The rear of a sealed robot base needs a removable wall that carries all its connections. Measured from the wall's centre, the base offers a flat face 99 mm to each side, 90 up and 114 down, round an opening 164 wide and 147 high. Outside go:

- a power socket: flange 140 x 43, window 112 x 35, four M4 on 130 x 32
- an encoder socket: 38 square, 30 hole, four M3 on 29.4 square
- two M16x1 air unions with 24 collars
- an M16x1.5 socket
- an M20x1.5 relief valve, 24 across flats
- a 112 x 70 battery box, screwed from inside by M4 at (±51, 0) and (±26, ±30) from its centre, with an 8 mm lead hole 20.5 below it

Inside, a circuit board stands on M3 spacers with 5 mm studs, 84 x 40 apart. Inside pressure may reach 0.02 MPa; outside is IP67. 400 are needed yearly.

Everything here is a hole in a flat wall, so I laser-cut it from 5052 sheet, tap the threads and paint it. At 5 mm thick, the sheet gives the M16x1 unions five turns and takes the whole stud of a board spacer.

The outline is 192 x 175 mm, which covers the opening with a 14 mm rim. Twelve 4.5 mm holes for M4 screws stand round it; 0.02 MPa on the opening is only 480 N.

The layout is a packing job. The wide power socket lies across the bottom, 50 mm below centre. The battery box takes the upper left and the round sockets and unions the right. The valve fits between box and power socket; its hexagon is 27.7 mm across corners, which leaves at least 1.1 mm to the box. No spanner fits between them, so the valve is tightened before either goes on. The board's four threads lie behind the battery box, so the box and its seal cover them from outside. The screws of the power and encoder sockets, the M16x1.5 socket and the valve go right through the wall, so their threads are set with sealant.

The wall carries the motors' 200 V socket, but paint and a rubber gasket part it from the base, so its fixing alone gives it no sure earth. It therefore has one more M4 thread, 10 mm left of the wall's centre and 13 below, with a 10 mm spot round it kept free of paint on the inside. An M4 x 8 from inside, set with sealant, clamps an earth lead from the base to the bare metal. It holds nothing else, so the earth stays when the power socket is changed.

The model, in OpenSCAD:

```openscad
// Connector panel, lying flat: seen from outside, x is to the right and y up. z = 0 is the inner face, and +z points out of the base.

$fn = 96;

CLEARANCE_4 = 4.5;

// The points, and their mirror images in the x axis.
function both_sides(points) = [for (p = points) each p.y == 0 ? [p] : [p, [p.x, -p.y]]];

function around(centre, dx, dy) = [for (i = [-1, 1], j = [-1, 1]) centre + [i * dx, j * dy] / 2];

PANEL_SHAPE = [[84, -73, 12], [84, 73, 12], [0, 75.5, 12], [-84, 73, 12], [-84, -73, 12], [0, -75.5, 12]];  // circles [x, y, r] that its outline runs round, anticlockwise
PANEL_HOLES = both_sides([[89, 26], [87, 77], [30, 79.5], [-30, 79.5], [-87, 77], [-89, 26]]);
PANEL_HEIGHT = 5;
PORT_D = 16;  // bulkhead unions for 8 mm tube have M16 x 1, round 12-pole sockets M16 x 1.5

POWER_AT = [0, -50];  // rectangular connector, size 24B
POWER_WINDOW = [112, 35];
POWER_HOLES = around(POWER_AT, 130, 32);
SIGNAL_AT = [57, 52];  // round flange socket, shell size 20
SIGNAL_D = 30;
SIGNAL_HOLES = around(SIGNAL_AT, 29.4, 29.4);
PANEL_PORTS = [[36, -12], [66, -12], [57, 17]];  // two air unions and the 12-core socket
VALVE_AT = [-55, -13];
VALVE_D = 20;
PANEL_EARTH_AT = [-10, -13];  // M4 for the earth lead; a 10 mm spot round it on the inner face is kept free of paint
BATTERY_AT = [-24, 37];
BOX_HOLES = both_sides([[51, 0], [26, 30], [-26, 30], [-51, 0]]);
BOX_LEAD = [0, -20.5];
BATTERY_HOLES = [for (p = BOX_HOLES) BATTERY_AT + p];
BATTERY_LEAD = BATTERY_AT + BOX_LEAD;
LEAD_HOLE = 8;
BOARD_AT = BATTERY_AT + [0, 8];
BOARD_HOLES = around(BOARD_AT, 84, 40);

module outline(shape) {
    hull()
        for (c = shape)
            translate([c.x, c.y]) circle(r = c[2]);
}

module rounded_rectangle(size, r) {
    offset(r = r) offset(delta = -r) square(size, center = true);
}

module holes(d, points) {
    for (p = points)
        translate(p) circle(d = d);
}

module panel() {
    linear_extrude(height = PANEL_HEIGHT)
        difference() {
            outline(PANEL_SHAPE);
            translate(POWER_AT) rounded_rectangle(POWER_WINDOW, 3);

            // Openings
            holes(CLEARANCE_4, PANEL_HOLES);
            holes(CLEARANCE_4, BATTERY_HOLES);
            holes(SIGNAL_D, [SIGNAL_AT]);
            holes(LEAD_HOLE, [BATTERY_LEAD]);

            // Threads
            holes(4, POWER_HOLES);
            holes(4, [PANEL_EARTH_AT]);
            holes(3, SIGNAL_HOLES);
            holes(3, BOARD_HOLES);

            // Fine threads
            holes(PORT_D, PANEL_PORTS);
            holes(VALVE_D, [VALVE_AT]);
        }
}

panel();
```
